Resist flung off a spinning 300 mm wafer must be caught and led to a drain. Millimetres from the spindle's axis and the deck's top; x right, y rearward.
- Wafer at z −21. Deck opening: 553 across.
- At z −15 a ledge carries the lid's seat, radius 240 to 268, and a loose splash ring, body radius 227, flange 237.5.
- Joined liquid-tight: spindle tube, 75 across, on the axis; exhaust tube 25 and drain tube 20, both at radius 66, at 65° and 115° from x; in the ledge, sensor sleeve 18 at (−165.8,−197.6), lock socket 24 at (−32.3,−253.3); through ledge, rim and lip, gas-spring duct 50×25, corners 5, at (196,199.3), turned 42°.
- Below: motor top z −99, x 150 to 244; drive plate z −191.
- Pulling the locked lid lifts the socket with 307 N.
- Wiped in place; resist, PGMEA, acetone, isopropanol.
- 60 yearly.

Apart from its holes the bowl is round, so it is spun from 1.5 mm 316L. A folded and welded one would have seams that hold resist, and this one is wiped in place. Inner corners have 4 mm radii for the cloth.

From a wall of 228 mm radius, a cone falls at 10° to a well of 90 mm radius. The cone has to be shallow, as it passes about 19 mm above the motor. The well lies nearer the axis than the motor and can go deeper, to 117 mm below the deck. Drain and exhaust open there.

The ledge is 44 mm wide, for splash ring and lid seat side by side. Outside it the rim rises to a lip 560 mm across, which hangs on the deck in sealant.

That lip overlaps by only 3.5 mm, about 6,100 mm². The lid's pull gives 307 / 6,100 = 0.05 MPa on average, but it acts at one side, so the joint is to be tested.

The part in FreeCAD (millimetres):

```python
"""Bowl. Spun. A name that ends in _Z is a height above the bench; the deck's top is at 303."""

import math
import FreeCAD as App
import Part
from FreeCAD import Vector

HEIGHT = 280
SHEET = 1.5
BEND = 2 * SHEET  # inner radius of the convex corners
FOOT_H, FOOT_NUT_H = 15, 4
BASE_T = 4
BASE_Z = FOOT_H + FOOT_NUT_H
FLOOR_Z = BASE_Z + BASE_T
DECK_Z = FLOOR_Z + HEIGHT
LIP_R, RIM_R = 280, 272
LEDGE_Z, BOWL_R = 288, 228
CONE_Z, WELL_TOP_Z, WELL_Z, WELL_R = 238, 214, 186, 90
STAND_D = 75
OUTLET_R = 66
EXHAUST_D = 25
EXHAUST_TURN = 65
DRAIN_D = 20
DRAIN_TURN = 115
RIM_SCREW_R = 254
FRONT_SCREW_TURN = -97
SENSOR_R = 258
SENSOR_TURN = -130
THIMBLE_D = 18
SOCKET_D = 24
SOCKET_OFF = 1.8
HINGE_TURN = 42
BLOCK_W = 100
LUG_OUT = 33
HINGE_V = BLOCK_W / 2 - LUG_OUT  # the gas spring's duct stands so far beside the radial line at HINGE_TURN
UPSTAND_U = 279
UPSTAND_L = 50
UPSTAND_W = 25
UPSTAND_R = 5


def polar(radius, angle, z=0):
    return Vector(radius * math.cos(math.radians(angle)), radius * math.sin(math.radians(angle)), z)


U = polar(1, HINGE_TURN)
BOWL_HOLES = ((polar(OUTLET_R, EXHAUST_TURN, WELL_Z), EXHAUST_D), (polar(OUTLET_R, DRAIN_TURN, WELL_Z), DRAIN_D),
              (polar(SENSOR_R, SENSOR_TURN, LEDGE_Z), THIMBLE_D),
              (polar(RIM_SCREW_R, FRONT_SCREW_TURN, LEDGE_Z) - U * SOCKET_OFF, SOCKET_D))


def section(points):
    """Half the section of a round piece, as radius and height; a third number rounds that corner."""
    places = [Vector(point[0], 0, point[1]) for point in points]
    corners = []
    for i, point in enumerate(points):
        p = places[i]
        if len(point) == 2:
            corners.append((p, None, p))
            continue
        radius = point[2]
        a = (places[i - 1] - p).normalize()
        b = (places[(i + 1) % len(places)] - p).normalize()
        half = a.getAngle(b) / 2
        reach = radius / math.tan(half)
        middle = p + (a + b).normalize() * (radius / math.sin(half) - radius)
        corners.append((p + a * reach, middle, p + b * reach))

    edges = []
    for i, (start, middle, end) in enumerate(corners):
        if middle is not None:
            edges.append(Part.Arc(start, middle, end).toShape())
        edges.append(Part.LineSegment(end, corners[(i + 1) % len(corners)][0]).toShape())
    return Part.Face(Part.Wire(edges))


def strut_slot(z):
    """The way of the gas spring's upstand through bowl, deck and lid, about the bowl's axis."""
    slot = Part.makeBox(UPSTAND_L, UPSTAND_W, HEIGHT,
                        Vector(UPSTAND_U - UPSTAND_L / 2, HINGE_V - UPSTAND_W / 2, z))
    upright = [e for e in slot.Edges if e.BoundBox.ZLength > HEIGHT / 2]
    slot = slot.makeFillet(UPSTAND_R, upright)
    return slot.rotated(Vector(0, 0, 0), Vector(0, 0, 1), HINGE_TURN)


t, hollow, crest = SHEET, 4, BEND  # radii of the corners, on their inner sides
drop = t * math.tan(math.pi / 4 - math.atan2(CONE_Z - WELL_TOP_Z, BOWL_R - WELL_R) / 2)
inside = [(STAND_D / 2, WELL_Z), (WELL_R, WELL_Z, hollow), (WELL_R, WELL_TOP_Z, crest + t), (BOWL_R, CONE_Z, hollow), (BOWL_R, LEDGE_Z, crest + t),
          (RIM_R, LEDGE_Z, hollow), (RIM_R, DECK_Z + t, crest + t), (LIP_R, DECK_Z + t)]
outside = [(LIP_R, DECK_Z), (RIM_R + t, DECK_Z, crest), (RIM_R + t, LEDGE_Z - t, hollow + t), (BOWL_R + t, LEDGE_Z - t, crest), (BOWL_R + t, CONE_Z - drop, hollow + t),
           (WELL_R + t, WELL_TOP_Z - drop, crest), (WELL_R + t, WELL_Z - t, hollow + t), (STAND_D / 2, WELL_Z - t)]
bowl = section(inside + outside).revolve(Vector(0, 0, 0), Vector(0, 0, 1), 360)
bowl = bowl.cut(strut_slot(WELL_Z - t))
for place, d in BOWL_HOLES:
    bowl = bowl.cut(Part.makeCylinder(d / 2, t, place - Vector(0, 0, t)))

# the underside of the well is the piece's origin
result = bowl.translated(Vector(0, 0, t - WELL_Z))
Part.show(result)
```
